Two circuit boards of a delivery robot sit above its battery, on a tray that a repairer must be able to take out. Heights are from the floor, y rearward from the wheel axle, in mm.

- It fits between two walls 160 apart.
- Each wall has an M4 stud pointing inward at y −54, height 165, and a 4.5 hole at y 168, height 165.
- Outside the walls, the drive wheels hide everything within y ±100.
- The battery's top lies at 148.5. On sills the battery may jump and press up with 40 N; the tray must hold it down.
- Boards: 140 × 120 and 120 × 80, 1.6 thick, with M3 holes 5 from their edges. Allow 6 beneath them.
- The next plate above is at 212; plugs and leads need at least 45 over the boards. A loudspeaker 30 across hangs through that plate down to 197, midway between the walls at y 150.
- The way out is to the rear, with the wheels left on. Production is 200 a year.

Screws near the front could not be reached past the wheels. So the front of each side has an open fork that slides over the wall's stud, and only two screws, at y 168, hold the tray. Take those out and it slides to the rear.

It is a channel in 2 mm aluminium, laser-cut and bent twice, 246 mm long. The two flanges stand up 22 mm beside the boards; they carry the forks and the pressed M4 nuts, and stiffen the long edges. The outside is 159.6 mm wide, which leaves 0.2 mm a side.

Its underside lies at 150, 1.5 mm above the battery, so the battery cannot jump off its socket. The 40 N across the 160 mm width gives 1.6 N m, or 10 MPa.

The boards lie one behind the other on eight pressed standoffs. Their upper faces come to 159.6, which leaves 52 mm under the plate for plugs and leads. Under the loudspeaker it is only 37 mm, 8 short of the need, so tall plugs must stand clear of it and leads must go round it.

The part in CadQuery (millimetres):

```python
"""Board tray. It carries two boards and keeps the battery down. It slides out to the rear: forks at the front, two screws clear of the wheels."""

import cadquery as cq

SHEET = 2  # thickness and inner bend radius of bent sheet
BAY = 80  # from the middle to each inner wall
LIP = 22
TRAY_Z, TRAY_FRONT, TRAY_REAR, TRAY_PLAY = 150, -66, 180, 0.2
TRAY_STUD_Y, TRAY_SCREW_Y, TRAY_SCREW_Z = -54, 168, 165
BOARD_EDGE = 5
POWER_BOARD, POWER_Y = (140, 120), 113
CONTROL_BOARD, CONTROL_Y = (120, 80), -8
CLEAR = {3: 3.4, 4: 4.5, 5: 5.5, 6: 6.6}
CLINCH = {3: 4.2, 4: 5.4, 5: 6.4, 6: 8.7}
STANDOFF_D = 4.2
SIDES = (-1, 1)  # right, left
CORNERS = [(side, end) for end in SIDES for side in SIDES]  # front right, front left, rear right, rear left


def grid(dx, dy, x=0, y=0):
    """The four corners of a rectangle about x, y."""
    return [(x + a * dx / 2, y + b * dy / 2) for a, b in CORNERS]


def board_holes(size, x=0, y=0):
    return grid(size[0] - 2 * BOARD_EDGE, size[1] - 2 * BOARD_EDGE, x, y)


TRAY_POSTS = board_holes(POWER_BOARD, y=POWER_Y) + board_holes(CONTROL_BOARD, y=CONTROL_Y)

length, half = TRAY_REAR - TRAY_FRONT, BAY - 2 * SHEET - TRAY_PLAY

# floor and both lips, bent from one sheet
tray = (
    cq.Workplane("XZ", origin=(0, TRAY_REAR, 0))
    .moveTo(0, TRAY_Z)
    .hLineTo(half)
    .tangentArcPoint((2 * SHEET, 2 * SHEET))
    .vLineTo(TRAY_Z + SHEET + LIP)
    .hLine(-SHEET)
    .vLineTo(TRAY_Z + 2 * SHEET)
    .tangentArcPoint((-SHEET, -SHEET))
    .hLineTo(0)
    .mirrorY()
    .extrude(length)
    .edges("|X and >Z")
    .fillet(3)
)

standoffs = (
    cq.Workplane("XY", origin=(0, 0, TRAY_Z))
    .pushPoints(TRAY_POSTS)
    .circle(STANDOFF_D / 2)
    .extrude(SHEET)
)

# screw holes at the rear, open forks at the front
fixings = (
    cq.Workplane("YZ")
    .moveTo(TRAY_SCREW_Y, TRAY_SCREW_Z)
    .circle(CLINCH[4] / 2)
    .moveTo(TRAY_FRONT, TRAY_SCREW_Z)
    .slot2D(2 * (TRAY_STUD_Y - TRAY_FRONT + 1) + CLEAR[4], CLEAR[4])
    .extrude(BAY, both=True)
)

result = tray.cut(standoffs).cut(fixings)
```
